This sheet insulates the underside of a live 230 V heating track in a round laboratory hotplate. The track is at about 520 °C. A soft fibre pad presses the sheet up against it.

Positions are from the plate's centre. The track reaches out to radius 59 mm, and needs 3 mm of surface between it and bare metal. The plate's skirt surrounds the sheet at radius 63.7 mm. Earthed bosses 8 mm wide stand inward from the skirt to radius 54.5 mm, at 0°, 30°, 90°, 150°, 210°, 270° and 330°. The track bends round them, and stays at least 7.5 mm from the point at radius 58.5 mm on each boss's centre line. Sensor leads need a 6 mm passage at x = 43, y = 0.

Two supply leads are welded under the track. Their feet are 2.8 mm wide and 0.5 mm thick, and lie at y = ±5.5 from x = -53.5 to -46.2. They must not lift the track. Make 10,000 a year.

At 520 °C polymers are out, so the sheet is phlogopite mica, good to 700 °C, cut on a steel-rule die.

The disc is 124 mm across. That gives 3 mm beyond the track and still clears the skirt by over 1.5 mm. Seven notches, each 9 mm wide, leave 0.5 mm on either side of the bosses. Their round inner ends are centred at radius 58.5 mm, so at least 7.5 - 4.5 = 3 mm of mica lies between track and notch too. Their outer corners are rounded at 1 mm.

Two windows, 9 x 4 mm, let the feet of the supply leads drop into the sheet, with 0.6 mm of play at each side. The sheet is 0.4 mm thick, so the 0.5 mm feet stand only 0.1 mm out below it, where the soft pad gives way. Between the windows 7 mm of mica remains. A 6 mm hole passes the sensor leads.

The model, in FreeCAD:

```python
"""Bottom mica."""

import math
import FreeCAD as App
import Part
from FreeCAD import Vector

PACK_D = 124
BOSS_R = 58.5
CLAMPS = (30, 90, 150, 210, 270, 330)
EARTH = (0,)
MICA_T = 0.4
NOTCH_W = 9
LEADS_X = 43
LEADS_D = 6
TUBES = [(-46.5, -5.5), (-46.5, 5.5)]
TAIL_W = 2.8
TAIL_FOOT = 7


def upright_edges(shape, thickness):
    """The edges that run through the thickness of a flat layer on z = 0."""
    return [e for e in shape.Edges if abs(e.CenterOfMass.z - thickness / 2) < 1e-4]


def pack_disc(d, thickness, notches):
    """A layer of the heater pack, notched for the plate's bosses at those angles."""
    disc = Part.makeCylinder(d / 2, thickness)
    notch = Part.makeCylinder(NOTCH_W / 2, thickness, Vector(BOSS_R, 0, 0))
    notch = notch.fuse(Part.makeBox(10, NOTCH_W, thickness, Vector(BOSS_R, -NOTCH_W / 2, 0)))
    notch = notch.removeSplitter()
    for a in notches:
        disc = disc.cut(notch.rotated(Vector(0, 0, 0), Vector(0, 0, 1), a))
    rim = [
        e
        for e in upright_edges(disc, thickness)
        if math.hypot(e.CenterOfMass.x, e.CenterOfMass.y) > d / 2 - 0.01
    ]
    disc = disc.makeFillet(1, rim)
    return disc.cut(Part.makeCylinder(LEADS_D / 2, thickness, Vector(LEADS_X, 0, 0)))


def make_top_mica():
    return pack_disc(PACK_D, MICA_T, CLAMPS + EARTH)


mica = make_top_mica()

# windows for the tails' feet
length, width = TAIL_FOOT + 2, TAIL_W + 1.2
for x, y in TUBES:
    corner = Vector(x - TAIL_FOOT / 2 - length / 2, y - width / 2, 0)
    window = Part.makeBox(length, width, MICA_T, corner)
    window = window.makeFillet(1, upright_edges(window, MICA_T))
    mica = mica.cut(window)

result = mica
Part.show(result)
```
